A 650 g battery is strapped on top of a quadcopter's flat plate, and this pad keeps it from sliding or chafing; it works outdoors from -10 to 40 °C, and 3,000 are needed a year. Measured in mm from the midpoint between the four motors, which lies on the plate's centre line 7 mm ahead of its mid-length, with y aft, the plate is 28 wide amidships and 33 wide from y = 33 to 40, has two flush screws with 6.8 heads at (±10, 34.5) that must stay reachable, and leaves room from y = -29 to 68, except near x = ±12.5, where the action camera's mount reaches back to y = -28.7. It is pierced on both sides of the centre line by triangles with corners (1.5, 1.7), (10.5, 1.7), (1.5, 11.5) and (10.3, 6.2), (10.3, 24.3), (2.2, 15.3), both repeated forward, by (1.5, 19), (8.8, 27), (1.5, 34.5), also repeated forward, and by a tail window that starts at y = 37 and is 14.6 wide at y = 41.5; circuit boards lie below, so no more than 1 mm of sticky surface may hang over an opening's edge.

Rubber grips both the battery's wrap and the strap's pull, and chloroprene stands weather. I use 1.5 mm self-adhesive sheet, cut in one stroke by a steel-rule die, so the many openings add nothing to the cycle.

The pad follows the plate's edges and repeats its triangles, because adhesive over a hole would face the boards and collect dirt. At the front the outline turns in as a V along the foremost triangles instead of bridging them, and overhangs their edges by 0.5 to 0.7 mm. At the rear it forks into two legs beside the tail window and ends at y = 66. That gives the battery 95 mm of support in length and up to 33 mm in width.

Two 7 mm holes leave the 6.8 mm screw heads free, so the plate comes off without peeling the pad.

The part in build123d (millimetres):

```python
"""Battery pad."""

from build123d import *

CUTTER_R = 0.8
MID_POST = (10, 34.5)
TOP_WAIST = [(14, 23, 6), (16.5, 33, 6), (16.5, 40, 2), (14.6, 43, 2)]
TRUSS_INNER = [(1.5, 1.7, CUTTER_R), (10.5, 1.7, CUTTER_R), (1.5, 11.5, CUTTER_R)]
TRUSS_SIDE = [(10.3, 6.2, CUTTER_R), (10.3, 24.3, CUTTER_R), (2.2, 15.25, CUTTER_R)]
TRUSS_OUTER = [(1.5, 19, CUTTER_R), (8.8, 27, CUTTER_R), (1.5, 34.5, CUTTER_R)]
TAIL_WINDOW = [(0, 37, 1.5), (7.3, 41.5, 1.5), (4.5, 64, 1.5), (0, 66.8, 1.5)]
PAD_T, PAD_HOLE = 1.5, 7
PAD_EDGE = [(0, -18.5, 0.8), (10, -29, 0.5), (14, -26.5, 0.5)] + TOP_WAIST + [(10.5, 67, 0.8), (4.7, 62.5, 0.8)] + TAIL_WINDOW[1::-1]


def outline(points):
    """A face through (x, y, corner radius) points."""
    with BuildSketch() as sketch:
        Polygon(*[p[:2] for p in points], align=None)
        for x, y, radius in points:
            if radius:
                fillet(sketch.vertices().sort_by_distance((x, y, 0))[0], radius)
    return sketch.sketch


def flipped(points, sx=-1, sy=1):
    return [(sx * x, sy * y, *rest) for x, y, *rest in points]


def symmetric(half):
    """The whole outline from its half at +x."""
    return half + [p for p in flipped(half)[::-1] if p[0]]


def pair(x, y):
    return [(x, y), (-x, y)]


def truss(*triangles, ends=(1, -1)):
    return [outline(flipped(t, sx, sy)) for t in triangles for sx in (1, -1) for sy in ends]


with BuildPart() as part:
    with BuildSketch():
        add(outline(symmetric(PAD_EDGE)))
        add(truss(TRUSS_INNER, TRUSS_SIDE) + truss(TRUSS_OUTER, ends=(1,)), mode=Mode.SUBTRACT)
    extrude(amount=PAD_T)
    with Locations(*pair(*MID_POST)):
        Hole(PAD_HOLE / 2)

result = part.part
```
